Each leak sensing cable carries its own number and bar code, which a technician scans with the cable in place.

- It goes on a round PVC leader, 4.5 mm across, beside a moulded joint. A straight stretch of 10.5 mm is free there between two bends.
- The code needs a flat area of at least 40 by 12 mm, readable from either side.
- The number is assigned after the final electrical test, when both ends of the cable are finished. Fitting is by hand, without tools.
- It must stay on when wiped with a damp cloth, at -10 to 60 C.
- Numbers are printed one after another on a roll printer; 50,000 a year.

A 4.5 mm leader is too narrow for a flat code, so the label is a flag: two leaves stuck back to back, one for each reading side. It wraps on from the side, so the finished ends do not matter.

It is 0.1 mm PET film with adhesive, kiss-cut by a steel-rule die and left on its liner for the roll printer. Each flag is 44 by 13.5 mm, with 2 mm corners that leave no sharp point to lift when wiped.

The neck between the leaves is 9.5 mm wide, to suit the 10.5 mm straight stretch. One leaf runs flat beneath the leader. The film then goes 260 degrees round it, slopes down and folds onto the first leaf at a 0.5 mm inside radius. The leaves meet about 3.2 mm from the leader's axis, and the outline widens at 3.5 mm, so only closed film is full width. The flat blank is about 105 mm long.

CAD program (CadQuery, mm):

```python
"""Label. The leader runs along y. One leaf lies flat under it; the other is wrapped round it and stuck down on the first."""

import math
import cadquery as cq

LEADER_D = 4.5
FLAG_X, FLAG_L, FLAG_W, FLAG_R, WRAP_W = 3.5, 44, 13.5, 2, 9.5
FILM_T, GLUE_T, FOLD_R, FOLD = 0.1, 0.04, 0.5, 80
WRAP_MID, FOLD_MID = (LEADER_D + FILM_T) / 2, FOLD_R + FILM_T / 2
COS, SIN = math.cos(math.radians(FOLD)), math.sin(math.radians(FOLD))
SLOPE_L = (WRAP_MID * (1 + COS) - FOLD_MID * (1 - COS) - FILM_T - GLUE_T) / SIN
FOLD_X = (WRAP_MID + FOLD_MID) * SIN + SLOPE_L * COS
FOLD_Z = -WRAP_MID + FILM_T + GLUE_T + FOLD_MID  # centre of the fold

END_X = FLAG_X + FLAG_L
WRAP_IN, WRAP_OUT = WRAP_MID - FILM_T / 2, WRAP_MID + FILM_T / 2
FOLD_OUT = FOLD_R + FILM_T

# the film, seen along the leader
film = (
    cq.Workplane("XZ")
    .moveTo(END_X, -WRAP_OUT)
    .lineTo(0, -WRAP_OUT)
    .tangentArcPoint((WRAP_OUT * SIN, WRAP_OUT * COS), relative=False)
    .lineTo(FOLD_X - FOLD_R * SIN, FOLD_Z - FOLD_R * COS)
    .tangentArcPoint((FOLD_X, FOLD_Z - FOLD_R), relative=False)
    .lineTo(END_X, FOLD_Z - FOLD_R)
    .lineTo(END_X, FOLD_Z - FOLD_OUT)
    .lineTo(FOLD_X, FOLD_Z - FOLD_OUT)
    .tangentArcPoint((FOLD_X - FOLD_OUT * SIN, FOLD_Z - FOLD_OUT * COS), relative=False)
    .lineTo(WRAP_IN * SIN, WRAP_IN * COS)
    .tangentArcPoint((0, -WRAP_IN), relative=False)
    .lineTo(END_X, -WRAP_IN)
    .close()
    .extrude(FLAG_W, both=True)
)

# the outline, seen from above
outline = (
    cq.Workplane("XY")
    .box(FLAG_L, FLAG_W, 2 * LEADER_D)
    .edges("|Z")
    .fillet(FLAG_R)
    .translate((FLAG_X + FLAG_L / 2, 0, 0))
    .union(cq.Workplane("XY").box(4 * FLAG_X, WRAP_W, 2 * LEADER_D))
)

result = film.intersect(outline)
```
